When a sealant wand is stowed for the road, its hose ring sits in this support above a trailer's fender. The ring is 90 mm across and 8 mm thick, and its axis runs level, 133 mm above the fender's flat top. Two upright sheets, 138 mm high, stand on the fender parallel to that axis, with 132 mm between their inner faces and the axis midway. A second support, 431 mm further along, closes the other end of the space between the sheets and holds the wand lengthwise. The wand is lifted straight up by hand, and a separate pin keeps it down on the road. With road shocks the support takes about 100 N. It stands outdoors, and 150 are needed a year.

The ring must drop in from above and find its own place, so the support is an upright plate with a U-shaped notch. The notch is 91 mm wide, which leaves 0.5 mm on each side of the ring, and its round bottom meets the ring at the right height.

The plate is 132 mm wide, so it fills the gap between the side sheets and can be welded to both and to the fender. It rises 5 mm above the ring's axis, level with the sheets' tops. That leaves horns 20.5 mm wide beside the notch, enough to stop the ring moving sideways. It is laser-cut from 6 mm S235, which gives the ring a broader edge to sit on than thin sheet, and needs no bend.

The plate's two lower corners are cut off by 10 mm each way to let rain out, and these openings are left free of weld. With full corners, the welded-in plate would dam the space between the two supports, which could then hold rain 88 mm deep, up to the bottom of the notch.

CAD program (OpenSCAD, mm):

```openscad
// Cradle rest. The origin is on the ring's axis, in the middle of the plate's thickness; z is up, and the fender's top is at z = -133.

$fn = 360;

SHEET = 3;
HEAVY = 6;
FENDER_TOP = 867;
WAND_AT = [940, -870, 1000];
CRADLE_WIDTH = 138;
RING_D = 90;
DRAIN = 10; // cut off the lower corners to let rain out; left free of weld

seat = RING_D;

half = CRADLE_WIDTH / 2 - SHEET;
height = WAND_AT[2] - FENDER_TOP;
radius = (seat + 1) / 2;
eps = 0.01;

module plate() {
    polygon([
        [DRAIN - half, -height],
        [half - DRAIN, -height],
        [half, DRAIN - height],
        [half, 5],
        [-half, 5],
        [-half, DRAIN - height],
    ]);
}

module ring_seat() {
    translate([0, 0.5]) {
        circle(r = radius);
        translate([-radius, 0])
            square([2 * radius, 4.5 + eps]);
    }
}

rotate([90, 0, 90])
    linear_extrude(height = HEAVY, center = true)
        difference() {
            plate();
            ring_seat();
        }
```
